Wheelchair front wheels that can slide sideways carry free-turning rollers on their rims. This is the inner body of the smaller kind, under a rubber tread that is moulded onto it.

- Turns on a fixed, hardened 8 mm steel pin, without grease
- Sits between two metal ears, 64.8 mm apart
- The tread's outside is a barrel, 41 mm in diameter in the middle and 32.5 mm at the ends, with grooves 2.6 mm deep; at least 8 mm of rubber must remain everywhere
- The tread must not creep along the core
- Carries 335 N steadily and about 1 kN in a jolt, at walking pace
- Water and grit
- 20,000 a year

Twenty thousand a year, a dry bearing and rubber to be moulded on top point to a nylon moulding that is its own bush. In PA6 the pressure on the pin is low: 1,000 N over 8 × 62.5 mm is 2 MPa.

The core is 62.5 mm long, which leaves 1.15 mm of float at each ear while the nylon is dry. Water needs that room: soaked through, PA6 grows by 2 to 3%, here 1.3 to 1.9 mm, and the two gaps together are 2.3 mm, so at least 0.4 mm of float is left. A core of 64 mm would have only 0.8 mm in all; soaked, it would be 0.5 to 1.1 mm too long and jam between its ears. The tread's designer is asked to shorten the tread by the same 1.5 mm, from 62.6 to 61.1 mm, so that it doesn't reach the ears before the core does.

The core measures 15 mm across in the middle and 13.8 at the ends. This slight barrel gives the mould its draft from a parting at mid-length. It doesn't lock the tread: the slope is only 1.1°, and the rubber need stretch just 0.04 mm across to creep 1 mm. The core is therefore coated with a bonding agent for rubber on nylon before the tread is moulded on. The coat stays off the bore and the ends, which have to slide.

The bore is moulded undersize and narrows toward the middle, as the core pins need draft too. It is then reamed straight through to 8.2 mm, so that the whole length bears on the pin. The walls are 2.8 to 3.4 mm thick.

The model, in FreeCAD:

```python
"""Small core."""

import FreeCAD as App
import Part
from FreeCAD import Vector

SMALL_HALF = 31.25  # dry; soaked, the core grows by up to 1.9 mm between ears 64.8 apart
SMALL_CORE_R = 7.5  # the outside is coated with a bonding agent before the tread is moulded on
SMALL_PIN = (8, 76)
SMALL_BORE = SMALL_PIN[0] + 0.2

lower = Part.makeCone(SMALL_CORE_R - 0.6, SMALL_CORE_R, SMALL_HALF, Vector(0, 0, -SMALL_HALF))
upper = Part.makeCone(SMALL_CORE_R, SMALL_CORE_R - 0.6, SMALL_HALF)
bore = Part.makeCylinder(SMALL_BORE / 2, 2 * SMALL_HALF, Vector(0, 0, -SMALL_HALF))

result = lower.fuse(upper).removeSplitter().cut(bore)
Part.show(result)
```
